- Job: a fixed guard over the spinning laser head on top of a floor robot. It keeps furniture off the head and lets the beam out.
- Datum: the flat plinth it stands on, and the head's axis.
- Spinning head: 60 mm diameter, up to 14 mm above the plinth.
- Beam and lens look out between 2.5 and 10.5 mm. The view straight ahead must stay free, and as much of the rest as possible.
- Three 2.6 mm thread-forming screws come up through the plinth at radius 37.5 mm, at 60°, 180° and 300° from straight ahead. Each stands 6.5 mm proud.
- Plinth radius: 45 mm. Total height above it: 20 mm at most.
- Load: the robot may drive it against a low edge with 16 N.
- Indoor use, 100,000 a year.

The beam needs an open band all round, so this is a cap on three legs, moulded in ABS in a plain two-plate tool.

The cap is 82 mm across and 2 mm thick. Its underside is at 15 mm, 1 mm over the head, and its skirt ends at 12 mm, 1.5 mm above the lens. Total height is 17 mm.

The legs stand on the screws, 5.6 mm thick at the top and 5.2 mm at the foot. They hide about 8.5° each, 26° in all, and none is ahead. Their inner sides clear the head by 4.7 mm. Each has a 9 mm deep cored hole, so the screw doesn't bottom.

A 16 N push gives each leg 5.3 N. Taken as a free post 15 mm long, its foot sees 80 N mm on 13.4 mm³, or 6 MPa, which ABS carries easily. The cap's edge has a 3 mm radius, which helps it under an edge that only just catches it.

The model, in CadQuery:

```python
"""Turret."""

from math import cos, radians, sin, tan
import cadquery as cq

DRAFT = 0.7
SCANNER_EAR_R = 37.5
PLINTH_Z = 79
TURRET_R = 41
TURRET_TOP = 96


def polar(radius, angle, y=0):
    """A place by its bearing from straight ahead, toward the left."""
    return radius * sin(radians(angle)), y - radius * cos(radians(angle))


def pegs(radius, places, start, end, draft=DRAFT):
    """Round pegs with the radius at start, narrowing by the draft toward end."""
    height = abs(end - start)
    peg = cq.Solid.makeCone(
        radius,
        radius - height * tan(radians(draft)),
        height,
        cq.Vector(0, 0, start),
        cq.Vector(0, 0, 1 if end > start else -1),
    )
    return cq.Workplane("XY").pushPoints(places).eachpoint(lambda loc: peg.moved(loc))


def pilot(screw, places, start, end):
    """Cored holes for thread-forming screws."""
    return pegs(round(0.4 * screw, 2), places, start, end, 0.55)


SCANNER_EARS = [polar(SCANNER_EAR_R, 60 + 120 * k) for k in range(3)]

top = TURRET_TOP - PLINTH_Z
cap = (
    cq.Workplane("XZ")
    .polyline([
        (0, top),
        (TURRET_R, top),
        (TURRET_R + 0.1, top - 5),
        (TURRET_R - 1.9, top - 5),
        (TURRET_R - 2, top - 2),
        (0, top - 2),
    ])
    .close()
    .revolve(360, (0, 0, 0), (0, 1, 0))
    .edges(cq.selectors.RadiusNthSelector(0))
    .fillet(1)
    .edges(">Z")
    .fillet(3)
)

result = (
    cap
    .union(pegs(2.8, SCANNER_EARS, top - 1.5, 0))
    .cut(pilot(2.6, SCANNER_EARS, 0, 9))
)
```
